- Visitors hug a robot, and soft, see-through air rings go round its belly. This part is one half of a ring. Two alike, face to face, make one.
- The belly is a box 104 mm wide and 88 mm deep. A 2.5 mm lead runs down its front, and screw heads 1.65 mm high stand on front and back.
- Three rings are stacked at 47 mm pitch.
- A ring must come off without taking the robot apart. Cable ties can hold it at the back, 12 mm either side of the middle.
- Hug: 100 N over about 100 cm².
- 12 halves a year.

A closed ring could not come off without taking the robot apart, so this one is open at the back. The tube ends there in two domes 38 mm apart, and the flat seam runs on into two lugs, each with a 7 mm hole for a tie.

The hole is 103.4 mm wide on a 104 mm box, so the ring centres itself. It is 96 mm deep, which leaves 4 mm at front and back for the lead and the screw heads.

The tube is 44 mm wide and each half 23 mm high. A ring is thus 46 mm high, 1 mm under the pitch. The half is symmetrical, so one vacuum form makes both.

It is formed from clear plasticised PVC film, about 0.4 mm after stretching, with a 2 mm flange for high-frequency welding. The hug adds 10 kPa: 0.01 x 22 / 0.4 = 0.6 MPa in the film. Half passages for two valves leave at the rear corners.

CAD program (CadQuery, mm):

```python
"""Belly cushion."""

import cadquery as cq

FILM, SEAM, SPOUT_D = 0.4, 2, 4             # cushion film, its welded flange, the valve's stem
SQUEEZE = 0.6                               # a ring's seam is this much narrower than the frame's sides, and so centres it
CUSHION_GAP = 4
TORSO_W, TORSO_D = 104, 88
BELLY_TUBE, BELLY_HIGH = 44, 23
BELLY_END, BELLY_GAP, BELLY_VALVE = 42, 8, 30   # a belly ring is open at the back: the middle of its tube's round ends, the gap between its lugs, its valves' angle
LUG_X, LUG_HOLE, LUG_BAR = 12, 7, 4


def dome(plane, origin, width, high):
    """The upper half of an ellipse, drawn on the plane at origin."""
    return (
        cq.Workplane(plane, origin=origin)
        .moveTo(width / 2, 0)
        .ellipseArc(width / 2, high, 0, 90)
        .ellipseArc(width / 2, high, 90, 180)
        .close()
    )


CUSHION_CORNER = 3


def spout(edge, d):
    """Half the passage for a valve, from inside the cushion to the seam's edge."""
    return (
        cq.Workplane("XZ", origin=(0, edge, 0))
        .moveTo(d / 2, 0)
        .threePointArc((0, d / 2), (-d / 2, 0))
        .close()
        .extrude(SEAM + 3)
    )


BELLY_GRIP = (TORSO_W - SQUEEZE, TORSO_D + 2 * CUSHION_GAP)
BELLY_CORNER = [size / 2 - CUSHION_CORNER for size in BELLY_GRIP]


def at_valve(body, s):
    """Turn a spout about the belly's corner on side s."""
    x, y = BELLY_CORNER
    return (
        body.translate((0, -y, 0))
        .rotate((0, 0, 0), (0, 0, 1), -s * BELLY_VALVE)
        .translate((s * x, y, 0))
    )


def air_belly(film):
    """Half a tube round the belly, with two round ends at the back, less the film."""
    (x, y), bend = BELLY_CORNER, CUSHION_CORNER + SEAM + BELLY_TUBE / 2
    size = (BELLY_TUBE - 2 * film, BELLY_HIGH - film)
    end = (BELLY_END, y + bend, 0)
    side = dome("XZ", (x + bend, 0, 0), *size).extrude(-y)
    corner = dome("XZ", (x + bend, y, 0), *size).revolve(90, (-bend, 0), (-bend, 1))
    front = dome("YZ", (0, -y - bend, 0), *size).extrude(x)
    back = dome("YZ", end, *size).extrude(x - BELLY_END)
    round_end = dome("YZ", end, *size).revolve(90, (0, 0), (-1, 0))
    return (
        side.union(corner)
        .mirror("XZ", union=True)
        .union(front)
        .union(back)
        .union(round_end)
        .mirror("YZ", union=True)
    )


def belly_seam():
    """At the back it ends in two lugs, each with a hole for a tie."""
    x, y, band = BELLY_GRIP[0] / 2, BELLY_GRIP[1] / 2, BELLY_TUBE + 2 * SEAM
    inside = cq.Workplane().rect(2 * x, 2 * y).extrude(FILM).edges("|Z").fillet(CUSHION_CORNER)
    gap = cq.Workplane().center(0, y + band / 2).rect(BELLY_GAP, band + 2).extrude(FILM)
    lug_holes = (
        cq.Workplane()
        .pushPoints([(s * LUG_X, y + LUG_BAR + LUG_HOLE / 2) for s in (1, -1)])
        .circle(LUG_HOLE / 2)
        .extrude(FILM)
    )

    def lug_corners(at):
        return cq.selectors.BoxSelector((-BELLY_GAP, at - 1, -1), (BELLY_GAP, at + 1, 1))

    return (
        cq.Workplane()
        .rect(2 * (x + band), 2 * (y + band))
        .extrude(FILM)
        .edges("|Z")
        .fillet(CUSHION_CORNER + band)
        .cut(inside)
        .cut(gap)
        .edges("|Z").edges(lug_corners(y)).fillet(2)
        .edges("|Z").edges(lug_corners(y + band)).fillet(30)
        .cut(lug_holes)
    )


edge = BELLY_GRIP[1] / 2 + BELLY_TUBE + 2 * SEAM
body = air_belly(0).union(belly_seam())
for s in (1, -1):
    body = body.union(at_valve(spout(edge, SPOUT_D + 2 * FILM), s))
body = body.cut(air_belly(FILM))
for s in (1, -1):
    body = body.cut(at_valve(spout(edge, SPOUT_D), s))

result = body
```
